Design the element that keeps grass dust out of a 30.5 cc two-stroke running at 8,000 rpm.
- It lies in a flat pocket of about 83 x 79 mm with 14 mm corners, y 14.4 to 97.6 and z −53.6 to 25.6 from the crank's middle. It may press lightly on the walls.
- A narrow lip under its edge and a ledge above it are 7 mm apart when the cover is closed. The ledge is interrupted by three air inlets, each 12 mm wide.
- A choke hub, 13.3 mm across, passes through at (y 70, z −24) and turns 30° by hand. No dust may pass beside it.
- Air speed through the element below 1 m/s; lip, ledge and choke cover about 11 cm² of its face.
- Petrol mist and oil; the owner washes it and puts it back.
- 60,000 a year, plus spares.

A washable element that has to seal by its own edge suggests open-cell foam, here a fuel-proof polyurethane. I make it 10 mm thick: lip and ledge close to 7 mm, so the edge is squeezed by 30 per cent and needs no separate seal. At the three inlets there is no ledge to press it, so a dust test must confirm the edge there.

The outline is 83.2 x 79.2 mm with 13.6 mm corners, a touch over the pocket, so the foam lies against the walls. The hole is 12 mm for a 13.3 mm hub. A 13 mm hole would have too little grip: a die-cut hole in 10 mm foam can come out 0.5 mm wide, and then 0.1 mm would stand open all round the hub for dust. The 12 mm hole, even 0.5 mm wide, is 0.8 mm under the hub, and foam this soft still lets the hub turn.

That leaves about 63 cm² of face, 52 of it open. At 8,000 rpm the engine draws at most 30.5 cm³ x 133 per second = 4,060 cm³/s, or 0.78 m/s through the foam.

Both faces are flat and all edges square, so a steel-rule die cuts it from sheet in one stroke.

CAD program (CadQuery, mm):

```python
"""Air filter. x and y here are the brief's y and z, from the crank's middle; z is the thickness, from the face on the lip."""

import cadquery as cq

AIR_BOX = (12, 100, -56, 28)
AIR_POST = (70, -24)
FILTER_T = 10


def air_outline(inset=0):
    y0, y1, z0, z1 = AIR_BOX
    return [
        (y0 + inset, z0 + inset),
        (y1 - inset, z0 + inset),
        (y1 - inset, z1 - inset),
        (y0 + inset, z1 - inset),
    ]


foam = (
    cq.Workplane("XY")
    .polyline(air_outline(2.4))
    .close()
    .extrude(FILTER_T)
    .edges("|Z")
    .fillet(13.6)
    .faces(">Z")
    .workplane(origin=(0, 0, 0))
    .pushPoints([AIR_POST])
    .hole(12)  # 1.3 under the choke's hub, so that the foam grips it
)

result = foam
```
